A breaker truck is racked 200 mm from test to service while its front beam stays bolted to the cubicle. This part keeps the right-hand bolt out on the way and in service; only at test may the handle draw it in.

Datum: x from the truck's middle, y from the beam's front face, z from the floor, in mm.

- Bolt: rear face at y 18, z 15.5 to 35.5. It has 5.5 holes at x 187 and 275, z 25.5, with the handle's M5 threads in front. It draws in by 17 toward the middle.
- Chassis wall: y 30 to 33 at test, moving back by 200. Its slot spans x 163.4 to 210.6, z 13.2 to 17.8.
- Room: z 12 to 39 before the wall; behind it z 7 to 20, x 137 to 215.
- Load: 200 N pull at the handle.
- 800 a year, indoors.

The slot in the moving wall can do the locking if the part that runs through it changes width. So this is a long blade with a neck, laser cut from 3 mm S355, with an upright bar of 8 mm S355 welded on at the front, and zinc plated. The bar is screwed to the back of the bolt, and the heads of the handle's screws lie in its counterbores.

- **Neck:** at test it lies in the slot. It is 28.5 mm wide and starts at x = 181.5, so after 17 mm of draw it is still 1.1 mm clear of the slot's edge.
- **Blade:** 46 mm wide in a 47.2 mm slot, so the bolt can move only 0.6 mm either way. A slanted corner, 2 mm over 4 mm, leads it in.
- **Length:** it ends at y = 244. In service the wall's rear face stands at 233, so the blade is still in the slot.

In service, a 200 N pull twists the joint between blade and bar with 200 N x 0.21 m = 42 N m. In a plain fold, 28.5 mm wide and 3 mm thick, that would make 3 x 42,000 / (28.5 x 3²) = 490 N/mm² of shear, and S355 yields at about 205. A fold would miss the load by a factor of 2.4: it would give way, and the bolt could be forced in.

So the upright is a bar 8 mm thick that stands on the flat blade, from z = 17 up. At 8 mm the section is no longer a thin strip, and the same twist makes 42,000 / (0.276 x 28.5 x 8²) = 83 N/mm². Counterbores 5 mm deep keep the screw heads 4 mm clear of the wall at test.

Two 3 mm fillet welds hold the bar. One runs under it, along the whole front edge of the neck, which lies 4 mm behind the bolt to make room. The other runs behind it from x = 194 to 210, beside the counterbore, and ends 1 mm before the wall. The front weld alone, with a throat of 2.1 mm, would see 6 x 42,000 / (28.5² x 2.1) = 148 N/mm². The welded part still needs a test with the 200 N pull.

The part in CadQuery (millimetres), with the weld beads left out:

```python
"""Right lock blade. Moves with its tongue, and runs in a slot of the chassis's front wall. Only at test does its neck lie in that slot and let the handle slide"""

import cadquery as cq

RAIL_Z = 4
TONGUE_Y, TONGUE_T, TONGUE_H = 10, 8, 20
RACK_TRAVEL = 200
TRUCK_T = 3
TRUCK_FRONT = 30
SCREW_Z = RAIL_Z + 21.5
TONGUE_TRAVEL = 17
BLADE_X, BLADE_Z, BLADE_T = (164, 210), 14, 3
BAR_T = 8  # a 3 mm fold would give way in service
WELD_ROOM = 4  # from the bolt to the blade's front edge, for the fillet weld under the bar
HEAD_D, HEAD_DEPTH = 10, 5  # counterbores for the handle's M5 screws
HANDLE_X = 231
HANDLE_SPAN = 88
HANDLE_LEGS = (HANDLE_X - HANDLE_SPAN / 2, HANDLE_X + HANDLE_SPAN / 2)

(inner, outer), face, top = BLADE_X, TONGUE_Y + TONGUE_T, SCREW_Z + TONGUE_H / 2
neck, shoulder, tip = inner + TONGUE_TRAVEL + 0.5, TRUCK_FRONT + TRUCK_T + 1.5, TRUCK_FRONT + RACK_TRAVEL + 14

# The flat blade and its neck
front = face + WELD_ROOM
flat = (
    cq.Workplane("XY", origin=(0, 0, BLADE_Z))
    .polyline([(outer, front), (outer, tip), (inner, tip), (inner, shoulder + 4), (inner + 2, shoulder), (neck, shoulder), (neck, front)])
    .close()
    .extrude(BLADE_T)
    .edges("|Z and >Y")
    .fillet(6)
)

# The upright bar, welded onto the neck, which the handle's screws clamp behind the bolt
bar_z = BLADE_Z + BLADE_T
bar = (
    cq.Workplane("XY", origin=(HANDLE_X, face, bar_z))
    .box(HANDLE_SPAN + 16, BAR_T, top - bar_z, centered=(True, False, False))
    .edges("|Y")
    .fillet(2)
)

screw_holes = (
    cq.Workplane("XZ", origin=(0, face, 0))
    .pushPoints([(x, SCREW_Z) for x in HANDLE_LEGS])
    .circle(5.5 / 2)
    .extrude(-BAR_T)
)

counterbores = (
    cq.Workplane("XZ", origin=(0, face + BAR_T - HEAD_DEPTH, 0))
    .pushPoints([(x, SCREW_Z) for x in HANDLE_LEGS])
    .circle(HEAD_D / 2)
    .extrude(-HEAD_DEPTH)
)

result = flat.union(bar).cut(screw_holes).cut(counterbores)
```
